The arms of a display figure look like industrial connectors pushed together. This part is the angled socket in them, and it passes real load. Four are required, two per arm.

Datum: centre of the socket's mouth.
- Plug: shroud 56.1 mm outside, 50.1 mm inside, 10 mm long, with three keys 5 mm wide and 2.6 mm high at 180° and ±70° from the lid's hinge. It must not twist.
- In two of them a 14 mm steel core runs along the axis, and 25 mm disc springs under an M12 nut press the socket, through a 24 mm washer, onto the plug with up to 1,500 N for years. The other two have a 14 mm nose, a 26 mm boss round its root that ends 3.5 mm behind the mouth, and an 18 mm washer with 900 N.
- Next socket: a flat joint inclined by 22.5° to the mouth, 33 mm down the axis and farthest from the mouth on the hinge's side, with four M4 screws 65 mm apart in a square.
- A 4 mm pin lies 44 mm off the axis and 14.5 mm behind the mouth. In the first two a sprung lid turns on it; in the others it fixes the elbow's link. Either has a 20 mm wide knuckle.
- Loads: 10 N m of bending, 3 N m of twist.

The lasting load of up to 1,500 N decides the inside. A plain socket has nothing on its axis to press against, so a web closes the bore 10.5 mm behind the mouth. The web is 5 mm thick, and a 48 mm hub adds 6 mm inside the plug's shroud, with about 1 mm to spare all round. The washers bear in a 30 mm pocket behind: 1,500 N on 287 mm² is 5 MPa, and 900 N on 89 mm² is 10 MPa, so the smaller washer will creep in more.

With four pieces and an inclined flange, lugs and keyways on one body, printing in PA12 is the cheap way. It is painted afterwards.

Three keyways, 5.6 mm wide, take the twist: about 36 N on each key at 28 mm radius. The flange is 78 mm square and 5 mm thick, with a raised rim and two ribs. Bending pulls with about 75 N on each screw.

The 66 mm barrel carries two lugs for the lid's pin. A ledge between them holds the lid spring's leg, and a sloping wall closes the gap behind the knuckle.

CAD program (CadQuery, mm):

```python
"""Arm socket. A hub inside the plug's shroud stiffens the web under the disc springs"""

from math import acos, atan2, cos, degrees, hypot, radians, sin
import cadquery as cq

play = 0.3
m4_clear = 4.5
bore_16 = 57.3
key_w, key_h = 5, 2.6
arm_keys = (180, 70, -70)  # the standard key, and two more that carry the arm's twist
socket_wall = 4.4
pin_d, pin_out, pin_drop = 4, 11, 14.5  # the pin lies outside the barrel and below the mouth
knuckle_w, knuckle_r, lug_t, lug_r = 20, 6, 6, 7
lug_gap = knuckle_w + 2 * play
lid_stop = 95
coil_wire = 1
coil_r = 3.5
coil_room_r, coil_room_w = 4.6, 12.6
arm_socket_d = 66
arm_tilt, arm_socket_l = 22.5, 33
arm_flange, arm_flange_holes, flange_t = 78, 65, 5
flange_rim, flange_rib = 1.5, (3, 8)
spigot_l, web_t = 10, 5  # the shrouds are cut short
web_depth, web_ring_t, web_pocket_d = spigot_l + 0.5, 12, 30
web_hub_d, web_hub_h, web_lead = 48, 6, 0.8
core_shank_d = 14
leg_spigot_l = 12
web_back = web_depth + web_t
arm_pin_r = arm_socket_d / 2 + pin_out


def polar(r, angle):
    """A point at r, turned by angle from +y."""
    return (-r * sin(radians(angle)), r * cos(radians(angle)))


def at_mouth(body):
    """Places a body drawn in the frame of the socket's mouth: z out of the mouth, y toward the hinge."""
    return body.translate((0, 0, arm_socket_l)).rotate((0, 0, 0), (1, 0, 0), arm_tilt)


def lugs(foot):
    """Two hinge lugs on a barrel, in the frame of its mouth; they run out at depth foot."""
    r = arm_socket_d / 2
    root = r - socket_wall - 3
    # the lug's outer flank runs from the barrel at depth foot, tangent to the round end
    dy, dz = r - arm_pin_r, pin_drop - foot
    flank = degrees(atan2(dz, dy) + acos(lug_r / hypot(dy, dz)))

    def on_end(angle):
        a = radians(angle)
        return (arm_pin_r + lug_r * cos(a), -pin_drop + lug_r * sin(a))

    lug = (
        cq.Workplane("YZ", origin=(lug_gap / 2, 0, 0))
        .moveTo(root, -pin_drop + lug_r)
        .lineTo(root, -foot)
        .lineTo(r, -foot)
        .lineTo(*on_end(flank))
        .threePointArc(on_end((flank + 90) / 2), on_end(90))
        .close()
        .moveTo(arm_pin_r, -pin_drop)
        .circle(pin_d / 2)
        .extrude(lug_t)
    )
    return lug.union(lug.translate((-lug_gap - lug_t, 0, 0)))


def sprung_lugs(foot):
    """A ledge from lug to lug holds the spring's leg, and a tooth in the lid's knuckle stops it when open"""
    root, ledge, stop = -pin_out - 2.5, coil_r + coil_wire / 2, -90 - lid_stop
    pin = cq.Workplane("YZ", origin=(0, arm_pin_r, -pin_drop))
    shelf = (
        pin.polyline([(root, ledge), (-8, ledge), (-8, ledge + 2.4), (root, ledge + 2.4)])
        .close()
        .extrude(lug_gap / 2 + 1, both=True)
    )
    tooth = (
        cq.Workplane("YZ", origin=(0, arm_pin_r, -pin_drop))
        .polyline([(root, -coil_room_r), (root, -13), polar(knuckle_r + 1, stop), polar(coil_room_r + 0.1, stop)])
        .close()
        .extrude(coil_room_w / 2 - play, both=True)
    )
    return lugs(foot).union(shelf).union(tooth)


def hooded_lugs(foot):
    """The lugs of an arm's socket, with the sloping wall between them behind the lid's knuckle."""
    r, top = arm_socket_d / 2, -pin_drop - lug_r
    hood = (
        cq.Workplane("YZ")
        .polyline([(r - 3, top), (arm_pin_r + 3, top), (r, -foot), (r - 3, -foot)])
        .close()
        .extrude(lug_gap / 2 + 1, both=True)
    )
    return sprung_lugs(foot).union(hood)


def ribbed_flange():
    """The flange with its rim and ribs; its back is z = 0."""
    inner = arm_flange - 2 * flange_rim
    recess = (
        cq.Workplane("XY", origin=(0, 0, flange_t))
        .box(inner, inner, flange_rim + 1, centered=(True, True, False))
        .edges("|Z")
        .fillet(7 - flange_rim)
    )
    spanner_room = (
        cq.Workplane("XY", origin=(0, 0, flange_t))
        .rarray(arm_flange_holes, arm_flange_holes, 2, 2)
        .circle(8)  # room for a spanner
        .extrude(flange_rim + 1)
    )
    screws = (
        cq.Workplane("XY", origin=(0, 0, -1))
        .rarray(arm_flange_holes, arm_flange_holes, 2, 2)
        .circle(m4_clear / 2)
        .extrude(flange_t + 2)
    )
    flange = (
        cq.Workplane("XY")
        .box(arm_flange, arm_flange, flange_t + flange_rim, centered=(True, True, False))
        .edges("|Z")
        .fillet(7)
        .cut(recess)
        .cut(spanner_room)
        .cut(screws)
    )
    for s in (-1, 1):
        x_out, x_in = s * (arm_flange / 2 - 1), s * (arm_socket_d / 2 - 2)
        rib = (
            cq.Workplane("XZ", origin=(0, -flange_rib[0], 0))
            .polyline([(x_out, flange_t), (x_in, flange_t + flange_rib[1]), (x_in, flange_t)])
            .close()
            .extrude(flange_rib[0] / 2, both=True)
        )
        flange = flange.union(rib)
    return flange


def socket_room(bore):
    """The room in the socket: mouth with lead-in and keyways, hub, web, and the pocket behind it."""
    r, hub_top = bore_16 / 2, web_hub_h - web_depth
    back = -web_depth - web_ring_t
    room = (
        cq.Workplane("XZ")
        .polyline(
            [
                (0, 1),
                (r + 1, 1),
                (r + 1, 0),
                (r, -1),
                (r, -web_depth),
                (web_hub_d / 2, -web_depth),
                (web_hub_d / 2, hub_top),
                (bore / 2 + web_lead, hub_top),
                (bore / 2, hub_top - web_lead),
                (bore / 2, -web_back),
                (web_pocket_d / 2, -web_back),
                (web_pocket_d / 2, back),
                (r, back),
                (r, back - 40),
                (0, back - 40),
            ]
        )
        .close()
        .revolve(360, (0, 0, 0), (0, 1, 0))
    )
    for angle in arm_keys:
        keyway = (
            cq.Workplane("XY")
            .box(key_w + 2 * play, 2 * key_h, web_depth, centered=(True, True, False))
            .translate((0, r, -web_depth))
            .rotate((0, 0, 0), (0, 0, 1), angle)
        )
        room = room.union(keyway)
    return room


# barrel, key nose and lugs, still solid
barrel = cq.Workplane("XY").circle(arm_socket_d / 2).extrude(-(arm_socket_l + 25))
nose = cq.Workplane("XY").center(0, 2 - arm_socket_d / 2).circle(4.5).extrude(-(leg_spigot_l + 3))
socket = at_mouth(barrel.union(nose).union(hooded_lugs(44)))
below = cq.Workplane("XY", origin=(0, 0, 1 - 100)).box(200, 200, 100, centered=(True, True, False))

bore = core_shank_d + 0.5
result = socket.cut(below).union(ribbed_flange()).cut(at_mouth(socket_room(bore)))
```
